Design the sheet for the stator core of an eight-pole servo motor that runs at up to 3,000 rpm, or 200 Hz. 340 sheets make a stack 170 mm long, so 680,000 are needed a year. Centre everything on the shaft's axis. The rotor is 98 mm across and needs a 1 mm gap. The frame is bored 165 mm and grips the stack by a shrink of 0.1 mm. There are 36 coils, each spanning four slots, with two coil sides in every slot. A side is 30 round wires of 1.0 mm, laid by hand through the slot's mouth, and the slot is lined with 0.25 mm film. The field in the gap peaks at about 0.85 T. The stack is held together by seams along its outside, which must stay below the frame's bore. The assembly fixture clocks it by a 4 mm key that reaches in to 81 mm from the axis.

At 200 Hz eddy currents call for thin, insulated sheet, so I use 0.5 mm M400-50A. At 680,000 a year it is stamped in a progressive die.

The bore is 100 mm and the outside 165.1 mm. The 36 teeth have parallel flanks 4.8 mm apart, which keeps their flux even: 0.85 × 8.7 / 4.8 = 1.5 T. The slots therefore widen outward, from 4.1 mm to 7.1 mm, and end in a full round that suits folded film. About 10.5 mm of iron is left behind them to carry the flux on to the next poles.

The slot mouth is 2.4 mm: wide enough to feed 1.0 mm wires a few at a time, narrow enough for the tooth tips to keep the winding in. Six grooves of 2 mm radius take the weld seams below the outside. They lie behind teeth, where the back iron is deepest. One 4 mm notch fits the fixture's key.

The part in build123d (millimetres):

```python
"""Lamination."""

import functools
import math
from build123d import *

STATOR_D, STATOR_BORE = 165, 100
STATOR_SHRINK = 0.1
SHEET_T = 0.5
STATOR_SLOTS = 36
SLOT_ANGLE = 360 / STATOR_SLOTS
TOOTH_W, MOUTH_W = 4.8, 2.4
TIP_R, SLOT_END_R = 51.2, 68.5  # under the tooth tips; centre of the slot's round end
WELDS, WELD_R = 6, 2  # grooves for the seams along the stack
NOTCH_W, NOTCH_R = 4, 81  # clocks the sheets on the stacking mandrel, and the stator in the shrinking fixture
CUT = Mode.SUBTRACT
FLANK = math.radians(SLOT_ANGLE / 2)
SLOT_END_ROUND = SLOT_END_R * math.sin(FLANK) - TOOTH_W / 2


def slot_half_width(r, inset=0):
    """The teeth have parallel flanks, so a slot widens outward."""
    return r * math.tan(FLANK) - (TOOTH_W / 2 + inset) / math.cos(FLANK)


def slot_shape(start, inset=0):
    """A slot along X from the radius start to its round end."""
    end = SLOT_END_ROUND - inset
    x, y = SLOT_END_R - end * math.sin(FLANK), end * math.cos(FLANK)
    with BuildSketch() as shape:
        with BuildLine():
            Polyline((x, y), (start, slot_half_width(start, inset)), (start, -slot_half_width(start, inset)), (x, -y))
            ThreePointArc((x, -y), (SLOT_END_R + end, 0), (x, y))
        make_face()
    return shape.sketch


@functools.cache
def lamination_outline():
    slot = slot_shape(TIP_R)
    with BuildSketch() as outline:
        Circle((STATOR_D + STATOR_SHRINK) / 2)
        Circle(STATOR_BORE / 2, mode=CUT)
        with PolarLocations(0, STATOR_SLOTS):
            add(slot, mode=CUT)
        with PolarLocations(STATOR_BORE / 2, STATOR_SLOTS):
            Rectangle(4, MOUTH_W, mode=CUT)
        with PolarLocations(STATOR_D / 2, WELDS, SLOT_ANGLE / 2):
            Circle(WELD_R, mode=CUT)
        with Locations((0, -NOTCH_R)):
            Rectangle(NOTCH_W, NOTCH_W, align=(Align.CENTER, Align.MAX), mode=CUT)
    return outline.sketch


outline = lamination_outline()
with BuildPart() as lamination:
    extrude(outline, SHEET_T, dir=(0, 0, 1))

result = lamination.part
```
